A delivery robot's serving tray needs a grip at each end, by which staff steer the robot when its brakes are released and lift the tray off for service. The tray's edge is an upright aluminium band, 25 mm high and 3 mm thick, made in two halves that butt together at the middle of each end; the grip sits across that joint and should tie the halves. It may stand out 50 mm at most, and must not rise above the band. Allow for 150 N from a person leaning on it. It is wiped daily and touched by guests, so no sharp edges. 400 a year.

A strip bent to a U does both jobs: its ends land 73 mm to either side of the joint, one on each half of the band, and are welded there. I use 5052-H32, which bends and welds well, and anodise it with the finished tray.

The grip is 150 mm long and stands out 27 mm. That leaves 22 mm of depth for the fingers and keeps the robot narrow. The strip is 12 mm high, so it fits within the band's 25 mm, and 4.76 mm thick.

With 150 N pressing down at mid-span, 150 x 145 / 4 = 5,440 N mm over a section modulus of 114 mm³ gives 48 N/mm², well within the alloy's strength even when softened by welding. The bends have an inside radius of 9.5 mm, twice the thickness, which is easy on both metal and hand. Tumbling rounds the cut edges.

The part in CadQuery (millimetres):

```python
"""Tray handle."""

import cadquery as cq

HANDLE_L, HANDLE_OUT, HANDLE_H, HANDLE_T, HANDLE_R = 150, 27, 12, 4.76, 9.5

inside = (
    cq.Workplane("XY", origin=(0, 0, -HANDLE_H))
    .box(HANDLE_OUT - HANDLE_T, HANDLE_L - 2 * HANDLE_T, HANDLE_H, centered=(False, True, False))
    .edges("|Z and >X")
    .fillet(HANDLE_R)
)
handle = (
    cq.Workplane("XY", origin=(0, 0, -HANDLE_H))
    .box(HANDLE_OUT, HANDLE_L, HANDLE_H, centered=(False, True, False))
    .edges("|Z and >X")
    .fillet(HANDLE_R + HANDLE_T)
    .cut(inside)
)

result = handle
```
